- This part closes the lower end of an air cylinder and takes the piston's landing.
- Datum: the shoulder in the tube where the 80 mm bore widens to 85 mm. Heights count upward, into the bore.
- A 3 mm retaining ring for an 85 mm bore holds the part from below; its inner face is at −4.5 mm.
- Seal to the bore: one O-ring, 74.4 × 3.1 mm.
- A rubber ring, 70 mm outside, 50.6 mm inside and 4 mm thick, is bonded on top. A 6 mm gap in it lets air in under the middle of the landed piston. Its upper face must lie at +15 mm, where the piston stops.
- The piston's nut, 28 mm across, and its stud come down to +1.5 mm at the centre.
- Air enters through a 4 mm slanted hole in the bore wall, centred at +13 mm. It must not be covered.
- Proof pressure is 1.5 MPa; the piston presses down with up to 3,060 N.
- Yearly need: 1,500.

Everything here is round, so it is turned from a 6061-T6 slug and anodised.

An 84.8 mm rim, 4.3 mm thick, fits the 4.5 mm between shoulder and retaining ring and leaves 0.2 mm for the ring to snap in. The 79.9 mm body above it carries the O-ring in a groove with a 75 mm floor, 4.1 mm wide.

The top 4 mm narrows to 76 mm, so air from the slanted hole can spread round the plate. A recess 70.5 mm across and 2 mm deep locates the rubber ring and leaves half its thickness proud.

The stud needs a cup: 46 mm across and 14 mm deep, with 2.5 mm left under the stud's end. That leaves a 3.5 mm floor. At proof pressure it sees about 1.24 × 1.5 × (23/3.5)² = 80 MPa, well inside what 6061-T6 takes.

The model, in CadQuery:

```python
"""Bottom plate. Here z = 0 is its underside, which rests on the retaining ring 4.5 mm below the brief's datum."""

import cadquery as cq

BORE = 80
SLIP_FIT = 0.1  # off a spigot that only locates
END_PLAY = 0.1
EDGE = 0.5
PLATE_SEAT_D, PLATE_SEAT_H = 85, 13
BIG_GROOVE_Z = 5.5
BIG_RING_T = 3
END_GROOVE_D, END_GROOVE_W = 75, 4.1  # JIS B 2406 for a G75 ring
PLATE_H, PLATE_GROOVE_Z, PLATE_NECK_D, PLATE_NECK_H = 17.5, 7, 76, 4
CUP_D, CUP_H = 46, 14
PAD_SEAT_D = 70.5
PAD_SEAT_H = 2
PLATE_Z = BIG_GROOVE_Z + BIG_RING_T
PLATE_RIM_H = PLATE_SEAT_H - PLATE_Z - 2 * END_PLAY  # the circlip snaps in behind the anodised plate

rim_d, body_d, neck_z = PLATE_SEAT_D - 2 * SLIP_FIT, BORE - SLIP_FIT, PLATE_H - PLATE_NECK_H

rim = cq.Workplane("XY").circle(rim_d / 2).extrude(PLATE_RIM_H).edges("%CIRCLE").chamfer(EDGE)
body = cq.Workplane("XY").circle(body_d / 2).extrude(neck_z).faces(">Z").edges().chamfer(EDGE)
neck = cq.Workplane("XY").circle(PLATE_NECK_D / 2).extrude(PLATE_H).faces(">Z").edges().chamfer(EDGE)
groove = (
    cq.Workplane("XY", origin=(0, 0, PLATE_GROOVE_Z))
    .circle(BORE / 2)
    .circle(END_GROOVE_D / 2)
    .extrude(END_GROOVE_W)
)

plate = (
    rim.union(body)
    .union(neck)
    .cut(groove)
    .faces(">Z")
    .workplane(origin=(0, 0, PLATE_H))
    .cboreHole(CUP_D, PAD_SEAT_D, PAD_SEAT_H, CUP_H)
    .faces(">Z")
    .edges(cq.selectors.RadiusNthSelector(0))
    .chamfer(EDGE)
)

result = plate
```
